- Guides one side of a scrap drawer under a cloth-cutting bed. The drawer pulls out forwards.
- Datum: drawer centreline (x), cabinet front face (y), top of the frame's cross members (z).
- The drawer is 1,500 wide and 70 high, and its underside runs at z = 36. When shut it lies from y = 45 to 1,350.
- Steel cross members, 63.5 wide, lie at y = 33 and 765. There is none further back under the drawer.
- A sheet chute ends along x = 730, z = 110.5, from y = 740 to 1,340. It is fixed to the side wall and can hold the runner.
- The front wall's inner face is at y = 1.5.
- Load: 130 N on each side; the drawer must not tip when half out, and must lift in and out without tools.
- Dry scraps and lint.
- 300 a year, both sides together.

The drawer needs a shelf, a side guide and something above it to stop it tipping. One folded strip gives all three. It is 1.52 mm DC01, laser cut and bent three times, 1,412 mm long.

A 36 mm leg stands on the cross members and sets the shelf's height. It is welded to both, because the drawer bears outside the leg and would otherwise roll the runner outwards. The side web leaves the drawer 4 mm of play. The top lip turns in to x = 730, 3 mm above the drawer, so a drawer pulled half out bears up against it. The lip's edge also meets the chute. Welded there, the chute carries the rear 600 mm or so that has no cross member beneath.

Over the last 60 mm at each end the lip and upper web are cut away, so the drawer can be laid in from above. With both ends alike, the same piece turned round serves the other side.

The part in OpenSCAD (millimetres):

```openscad
// Runner. Stands on the cross members and carries the drawer to the front wall; its lip keeps the drawer from tipping.
//
// Drawn with y = 0 at its middle, 710 behind the cabinet's front face, and z = 0 on the floor, 240 below the tops of the cross members.

$fn = 96;
eps = 0.01;

SKIN = 1.52;
TUBE = 63.5;
LONG_R = 2.5;  // inside radius of the folds that run the length or width of the machine
SIDES = [-1, 1];  // front end, rear end
SILL = 175;
LOW_Z = SILL + SKIN + TUBE / 2;
DRAWER_W = 1500;
DRAWER_H = 70;
DRAWER_Z = 276;
DRAWER_PLAY = 4;
RUNNER_Y = [4, 1416];
RUNNER_IN = 730;
RUNNER_MOUTH = 60;
RUNNER_TOP = DRAWER_Z + DRAWER_H + 3 + SKIN;

web = DRAWER_W / 2 + DRAWER_PLAY;
lip = RUNNER_TOP - SKIN;
half = (RUNNER_Y[1] - RUNNER_Y[0]) / 2;

// centres of the folds, from the lip down to the foot
top_fold = [web - LONG_R, lip - LONG_R];
low_fold = [web - LONG_R, DRAWER_Z + LONG_R];
foot_fold = [RUNNER_IN - 5 + LONG_R + SKIN, DRAWER_Z - LONG_R - SKIN];

function arc(centre, r, start, end, steps = $fn / 4) =
    [for (i = [0 : steps])
        let (a = start + (end - start) * i / steps)
        centre + r * [cos(a), sin(a)]];

function reverse(points) = [for (i = [len(points) - 1 : -1 : 0]) points[i]];

// One face of the sheet, with radius r at the two folds of the web and foot_r at the foot's.
function face(r, foot_r) = concat(
    [[RUNNER_IN, top_fold[1] + r]],
    arc(top_fold, r, 90, 0),
    arc(low_fold, r, 0, -90),
    arc(foot_fold, foot_r, 90, 180),
    [[foot_fold[0] - foot_r, LOW_Z + TUBE / 2]]
);

module profile() {
    polygon(concat(
        face(LONG_R, LONG_R + SKIN),
        reverse(face(LONG_R + SKIN, LONG_R))
    ));
}

module mouth() {
    low = DRAWER_Z + DRAWER_H / 2;
    translate([RUNNER_IN - eps, half - RUNNER_MOUTH, low])
        cube([web + SKIN - RUNNER_IN + 2 * eps, RUNNER_MOUTH + eps, RUNNER_TOP - low + eps]);
}

difference() {
    rotate([90, 0, 0])
        linear_extrude(height = 2 * half, center = true)
            profile();
    for (s = SIDES)  // open above, so that the drawer is laid in
        mirror([0, s < 0 ? 1 : 0, 0])
            mouth();
}
```
